Design the chassis-side flange to which a glazing robot's stabiliser bracket is attached. A 60 mm square tube meets its back, centred 4 mm above the middle, and closes there. The bracket's own flange, 12 mm thick, lies on its front, with four 11 mm holes on a rectangle 112 mm fore and aft by 58 mm high, and a 16 mm hole in the centre. With a pane carried at the side, each of the two lower fastening points is pulled outward with 14 kN. The bracket must come off from outside, as nothing can be reached behind. Yearly need: 300.

No spanner reaches the back, so the plate itself has to be the nut: four M10 threads on the 112 × 58 mm pattern.

The threads lie 56 mm from the middle and the tube's side only 30, so each lower bolt bends the plate over 26 mm: 14 kN × 26 mm = 364 N·m. Half the plate's height, 43 mm, resists it. At 15 mm thickness that is 226 MPa; at 12 mm it would be 353, the yield of S355. So it is 15 mm, which also gives the threads a good length.

The outline is the bolt pattern plus 14 mm all round, 140 × 86 mm, with 6 mm corners. It is laser-cut from S355, which welds readily to the tube, then drilled and tapped in a jig. A 16 mm hole in the centre vents the closed tube. Paint is masked off the threads.

CAD program (FreeCAD, mm):

```python
"""Outrigger plate."""

import FreeCAD as App
import Part
from FreeCAD import Vector

SIDES = (1, -1)
OUTRIGGER_T = 15
STAB_BOLT_PITCH = (112, 58)


def corners(w, h):
    return [(sx * w / 2, sy * h / 2) for sx in SIDES for sy in SIDES]


def holes(d, t, *points):
    return [Part.makeCylinder(d / 2, t, Vector(-t, y, z), Vector(1, 0, 0)) for y, z in points]


def make_stabiliser_flange(t, hole):
    w, h = (pitch + 28 for pitch in STAB_BOLT_PITCH)
    plate = Part.makeBox(t, w, h, Vector(-t, -w / 2, -h / 2))
    plate = plate.makeFillet(6, [e for e in plate.Edges if e.BoundBox.XLength > t / 2])
    cutters = holes(hole, t, *corners(*STAB_BOLT_PITCH))
    cutters += holes(16, t, (0, 0))  # vent
    return plate.cut(cutters)


result = make_stabiliser_flange(OUTRIGGER_T, 10)
Part.show(result)
```
